We need the fixed foot of a welding robot, 400 a year. Datum: sole z = 0, waist axis x = y = 0, front +x.

- Floor: closed plate, four M16 studs on a 280 mm square, two 12 mm dowels at y ±148.
- Waist reducer: face at z 169, 150 mm spigot, nine M10 screws from below on a 124 mm circle, the first 20° from +x toward +y, and an 8 mm dowel on that circle at 120°. Its grease leaves by an 8 mm hole at x 42, y 0, and must drain to the front. A cable tube with a 58 mm collar sits under it, floor at z 161.
- Turntable: sweeps radius 0 to 120 above z 211, 120 to 168 above z 233, and 168 to 206 above z 205. A 6 mm gauge pin, put in from behind along x at y 0, z 241, finds its zero.
- Overrun stop: a bar 38 mm wide and 200 long across the base at x −187, underside z 182, with M12 screws at y ±64 and ±87. It takes 40 kN along y at z 218.
- Connector plate: 200 by 192 mm, at x −280, z 6 to 198, with six M5 screws at y ±92 and z 16, 102 and 188.

Reducer loads: 1.5 kN m tilt, 1.2 kN m torque. Dust and weld spatter.

The base joins a wide floor pattern to a small reducer face and must house cables. A hollow casting does that in one piece. Sand-cast iron suits 400 a year, and mass does no harm in a part that stands still.

The drum has 9 mm walls. Its web thickens from 13 mm at the wall to 22 mm near the hub, where the reducer's tilt comes in. Tilt toward a corner loads one stud by 1,500 / 0.396 = 3.8 kN. A blow on the overrun stop loads it more: 40 kN at z 218 tips the base by 8.7 kN m, which pulls two studs by 8,720 / (2 × 0.28) = 15.6 kN each. Both together, 19.4 kN at 30 mm from the drum, bend a foot about 90 mm wide and 24 mm high to 67 MPa. That is a third of the 200 MPa at which common grey iron breaks, so four such feet are enough. The sole is milled flat to bear all round and close on the plate.

A box behind the drum carries the connector plate and opens into the drum for the wires. The stop bar lies in a milled channel across its top, with 7.8 mm of iron on each side. Under the M12 screws the iron is 31 mm deep, which gives them 20 mm of thread. The reducer's 150 mm seat is bored to H7, because it centres the whole arm.

CAD program (CadQuery, mm):

```python
"""Base."""

import math
import cadquery as cq


def polar(radius, angle):
    return radius * math.cos(math.radians(angle)), radius * math.sin(math.radians(angle))


def circle_of(count, diameter, first=0):
    return [polar(diameter / 2, first + 360 * k / count) for k in range(count)]


def grid_of(us, vs):
    return [(u, v) for u in us for v in vs]


def box_of(u0, u1, v0, v1, radius=0):
    return [(u0, v0, radius), (u1, v0, radius), (u1, v1, radius), (u0, v1, radius)]


def centred(size, about=(0, 0), radius=0):
    return box_of(about[0] - size[0] / 2, about[0] + size[0] / 2, about[1] - size[1] / 2, about[1] + size[1] / 2, radius)


def both_sides(half):
    return half + [(-p[0], *p[1:]) for p in half[::-1] if p[0]]


PITCH = {3: 0.5, 4: 0.7, 5: 0.8, 6: 1, 8: 1.25, 10: 1.5, 12: 1.75, 16: 2}
TAP_DRILL = {3: 2.5, 4: 3.3, 5: 4.2, 6: 5, 8: 6.8, 10: 8.5, 12: 10.2}
FINE_PITCH = {8: 1, 12: 1.5, 25: 1.5}  # taper plugs, and cable glands to EN 60423
CLEARANCE = {3: 3.4, 4: 4.5, 5: 5.5, 6: 6.6, 8: 9, 10: 11, 12: 13.5, 16: 18}
LEAD_IN = 0.5
DRILL_POINT = 0.19  # in diameters
LARGE_DOWEL = (8, 11)
ZERO_PIN = 6
DRAFT = 1.5
SHEET = 2
TOP = "XY"
END = "YZ"
WAIST_GEAR_OUTPUT = 150
BASE_SKIN = [(0, -3), (169, -3), (164.5, 230, 3), (156.5, 230, 3), (154.5, 165, 6), (92, 169, 4), (90, 176, 2), (0, 176)]
BASE_ROOM = [(0, -40), (130, -40), (132, 22, 5), (159.5, 22, 5), (157, 152, 6), (84, 147, 4), (80, 143, 2), (22, 143, 5), (22, 180), (21, 200), (0, 200)]  # the web thickens toward the hub
BOX_SKIN, BOX_TOP, BOX_BACK = box_of(-286, -100, -107, 107, 8), 202, -280
BOX_ROOM, BOX_ROOM_SPAN = [(-98, 9, 6), (98, 9, 6), (95, 194, 6), (-95, 194, 6)], (-266, -100)
BOX_WAY, BOX_WAY_SPAN = box_of(-88, 88, 20, 146, 10), (-180, -100)
BOX_WINDOW = box_of(-83, 83, 26, 180, 10)
DRUM_WALL_D = 320  # the box ends inside the drum's wall
ZERO_BLOCK, ZERO_BLOCK_TOP, WAIST_ZERO_UP = box_of(-242, -209, -21, 21, 4), 249, 241
ZERO_BLOCK_SPAN = (ZERO_BLOCK[0][0], ZERO_BLOCK[1][0])
ZERO_MIDDLE = sum(ZERO_BLOCK_SPAN) / 2
ZERO_FACE = ZERO_BLOCK_TOP - 2
ZERO_PLATE_SCREWS = grid_of([ZERO_MIDDLE], (-12, 12))
WAIST_STOP_SPAN = (-206, -168)
WAIST_STOP_MIDDLE = sum(WAIST_STOP_SPAN) / 2
WAIST_STOP_UNDER = 182
WAIST_STOP_CHANNEL = centred((WAIST_STOP_SPAN[1] - WAIST_STOP_SPAN[0] + 0.4, 240), (WAIST_STOP_MIDDLE, 0), 10.5)
WAIST_STOP_SCREWS = grid_of([WAIST_STOP_MIDDLE], (-87, -64, 64, 87))
WAIST_STOP_BED, WAIST_STOP_BED_SPAN = both_sides([(42, 172, 6), (50, 151, 6), (110, 151), (110, 200)]), (-214, -160)
ANCHOR_SQUARE, FOOT_HIGH = 280, 24
FOOT = [(140, -58), (226, -24, 24), (226, 24, 24), (140, 58)]
ANCHORS = grid_of(*[(-ANCHOR_SQUARE / 2, ANCHOR_SQUARE / 2)] * 2)
SOLE_DOWELS = circle_of(2, 296, 90)
WAIST_LEVEL = 169  # output face of the waist reducer
BASE_PAD = WAIST_LEVEL + 4
BASE_UNDER = 146
TUBE_SEAT = 58
STAY_RECESS = 9
WAIST_OUTPUT_SCREWS = circle_of(9, 124, 20)
WAIST_DOWEL = polar(62, 120)
GREASE_WAY = (42, 0)
GREASE_WAY_D = 8
WAIST_DRAIN, WAIST_DRAIN_FACE = (0, 156), 166.2
DRAIN_RIB, DRAIN_RIB_SPAN = box_of(-13, 13, 144, 170, 5), (70, 165)
PANEL_THICK = 4
GASKET, GASKET_SQUEEZE = 1, 0.2
PANEL_BACK = BOX_BACK - GASKET + GASKET_SQUEEZE
PANEL_FRONT = PANEL_BACK - PANEL_THICK
PANEL_SCREWS = grid_of((-92, 92), (16, 102, 188))
EARTH_WASHER, EARTH_LUG = (4.3, 8, 1), 1  # toothed washer, as squeezed, and ring lug
BASE_EARTH_ANGLE = 160  # its wire leaves between two of the reducer's screws
BASE_EARTH = polar(44, BASE_EARTH_ANGLE)
STAY_THICK = 4
STAY_HOLES = (-6, 6)
STAY_HOLES_OUT = 24
BASE_STAY_OFF = 118
BASE_STAY_SCREWS = grid_of([-BASE_STAY_OFF - STAY_HOLES_OUT], STAY_HOLES)


def corners(points):
    """Each corner as one point, or as start, middle and end of the arc that rounds it."""
    turns = []
    for before, corner, after in zip(points[-1:] + points, points, points[1:] + points):
        at, radius = cq.Vector(*corner[:2]), sum(corner[2:])
        a, b = ((cq.Vector(*p[:2]) - at).normalized() for p in (before, after))
        half = a.getAngle(b) / 2
        turns.append([at + a * (radius / math.tan(half)), at + (a + b).normalized() * (radius / math.sin(half) - radius), at + b * (radius / math.tan(half))] if radius else [at])
    return turns


def outline(plane, start, points):
    """A closed wire through corners (u, v); a third number rounds that corner."""
    turns = corners(points)
    wire = cq.Workplane(plane).workplane(offset=start).moveTo(turns[0][-1].x, turns[0][-1].y)
    for turn in turns[1:]:
        wire = wire.lineTo(turn[0].x, turn[0].y)
        if len(turn) == 3:
            wire = wire.threePointArc((turn[1].x, turn[1].y), (turn[2].x, turn[2].y))
    if len(turns[0]) == 3:
        first, middle, last = turns[0]
        wire = wire.lineTo(first.x, first.y).threePointArc((middle.x, middle.y), (last.x, last.y))
    return wire.close()


def slab(plane, points, start, end):
    return outline(plane, start, points).extrude(end - start)


def pad(points, start, end, edge, draft=DRAFT):
    """A drafted block that narrows from start to end, where its edges are rounded."""
    return outline(TOP, start, points).extrude(end - start, taper=draft).faces(">Z").edges().fillet(edge)


def ring(profile, spot=(0, 0)):
    """Revolves (radius, level) corners about the vertical through the spot."""
    return outline("XZ", 0, profile).revolve(360, (0, 0, 0), (0, 1, 0)).translate((spot[0], spot[1], 0))


def pins(plane, spots, diameter, start, end):
    return cq.Workplane(plane).workplane(offset=start).pushPoints(spots).circle(diameter / 2).extrude(end - start)


def reamed(spot, at, way, size, deep):
    """A hole for a pin, H7, that opens toward `way` at `at`."""
    r, floor = size / 2, at - way * deep
    return ring([(0, at), (r, at), (r, floor), (0, floor - way * DRILL_POINT * size)], spot)


def tapped(body, plane, spots, at, way, size, length, grip):
    """Cuts blind threads for screws whose heads are on the side `way` of the joint face at `at`."""
    thread = length - grip + 2 * PITCH[size]
    drilled = thread + 2 * PITCH[size]
    return (
        body.cut(pins(plane, spots, size, at, at - way * thread))
        .cut(pins(plane, spots, TAP_DRILL[size], at, at - way * drilled))
    )


sole = BASE_SKIN[0][1]
box = pad(BOX_SKIN, sole, BOX_TOP, 6, 1.1).cut(pins(TOP, [(0, 0)], DRUM_WALL_D, sole, BOX_TOP))
skin = (
    ring(BASE_SKIN)
    .union(box)
    # the seam between drum and box
    .edges(cq.selectors.BoxSelector((-170, -110, 0), (-120, 110, 210)))
    .fillet(5)
)
foot = pad(FOOT, sole, FOOT_HIGH + 2, 4, 3)
for angle in (45, 135, 225, 315):
    skin = skin.union(foot.rotate((0, 0, 0), (0, 0, 1), angle))
skin = skin.union(pad(ZERO_BLOCK, BOX_TOP - 5, ZERO_BLOCK_TOP, 2))

room = (
    slab(END, BOX_ROOM, *BOX_ROOM_SPAN)
    .cut(pins(TOP, [(0, 0)], 2 * BASE_SKIN[1][0], 0, BOX_TOP))
    .union(ring(BASE_ROOM))
    .union(slab(END, BOX_WAY, *BOX_WAY_SPAN))
    .union(slab(END, BOX_WINDOW, BOX_BACK - 30, BOX_ROOM_SPAN[0] + 1))
    .cut(slab(END, WAIST_STOP_BED, *WAIST_STOP_BED_SPAN))
    .cut(slab(END, DRAIN_RIB, *DRAIN_RIB_SPAN))
)

# milled faces
base = (
    skin.cut(room)
    .cut(pins(TOP, [(0, 0)], 700, 0, -6))  # bears all round on the foundation plate, which closes the base from below
    .cut(pins(END, [(0, 0)], 600, BOX_BACK, BOX_BACK - 10))
    .cut(pins(TOP, ANCHORS, 32, FOOT_HIGH, FOOT_HIGH + 6))
    .cut(pins(TOP, [(0, 0)], 190, BASE_PAD, BASE_PAD + 6))
    .cut(pins(TOP, [(0, 0)], 170, BASE_UNDER, BASE_UNDER - 6))
    .cut(slab(TOP, centred((46, 36), (-135, 0), 8.5), STAY_RECESS, STAY_RECESS - 14))
    .cut(slab(TOP, WAIST_STOP_CHANNEL, WAIST_STOP_UNDER, WAIST_STOP_UNDER + 24))
    .cut(pins(TOP, [(ZERO_MIDDLE, 0)], 56, ZERO_FACE, ZERO_FACE + 6))
)

# stepped seat of the waist reducer and its tube, each step with a lead-in
mouth = BASE_PAD
seat = [(0, mouth)]
for diameter, floor in [(WAIST_GEAR_OUTPUT, WAIST_LEVEL), (TUBE_SEAT, WAIST_LEVEL - 8)]:
    seat += [(diameter / 2 + LEAD_IN, mouth), (diameter / 2, mouth - LEAD_IN), (diameter / 2, floor)]
    mouth = floor
base = base.cut(ring(seat + [(0, mouth)]))

# clearance holes
base = (
    base.cut(pins(TOP, ANCHORS, CLEARANCE[16], 0, FOOT_HIGH))
    .cut(pins(TOP, WAIST_OUTPUT_SCREWS, CLEARANCE[10], WAIST_LEVEL, BASE_UNDER))
)

# tapped holes
base = tapped(base, END, PANEL_SCREWS, BOX_BACK, -1, 5, 12, BOX_BACK - PANEL_FRONT)
base = tapped(base, TOP, BASE_STAY_SCREWS, STAY_RECESS, -1, 4, 10, STAY_THICK)
base = tapped(base, TOP, [BASE_EARTH], BASE_UNDER, -1, 4, 6, EARTH_WASHER[2] + EARTH_LUG)
base = tapped(base, TOP, WAIST_STOP_SCREWS, WAIST_STOP_UNDER, 1, 12, 25, 8)
base = tapped(base, TOP, ZERO_PLATE_SCREWS, ZERO_FACE, 1, 4, 8, SHEET)

# drain with a taper plug; the drilled way goes on under the thread
base = (
    base.cut(pins(END, [WAIST_DRAIN], 12, WAIST_DRAIN_FACE, WAIST_DRAIN_FACE - 10 - 2 * FINE_PITCH[12]))
    .cut(pins(END, [WAIST_DRAIN], 12 - FINE_PITCH[12], WAIST_DRAIN_FACE, WAIST_DRAIN_FACE - 132))
)

# pin holes
base = (
    base.cut(reamed(WAIST_DOWEL, WAIST_LEVEL, 1, *LARGE_DOWEL))
    .cut(pins(END, [(0, WAIST_ZERO_UP)], ZERO_PIN, ZERO_BLOCK_SPAN[0], ZERO_BLOCK_SPAN[1] + 1))
)
for spot in SOLE_DOWELS:
    base = base.cut(reamed(spot, 0, -1, 12, 12))

base = base.cut(pins(TOP, [GREASE_WAY], GREASE_WAY_D, WAIST_LEVEL, WAIST_DRAIN[1]))

result = base
```
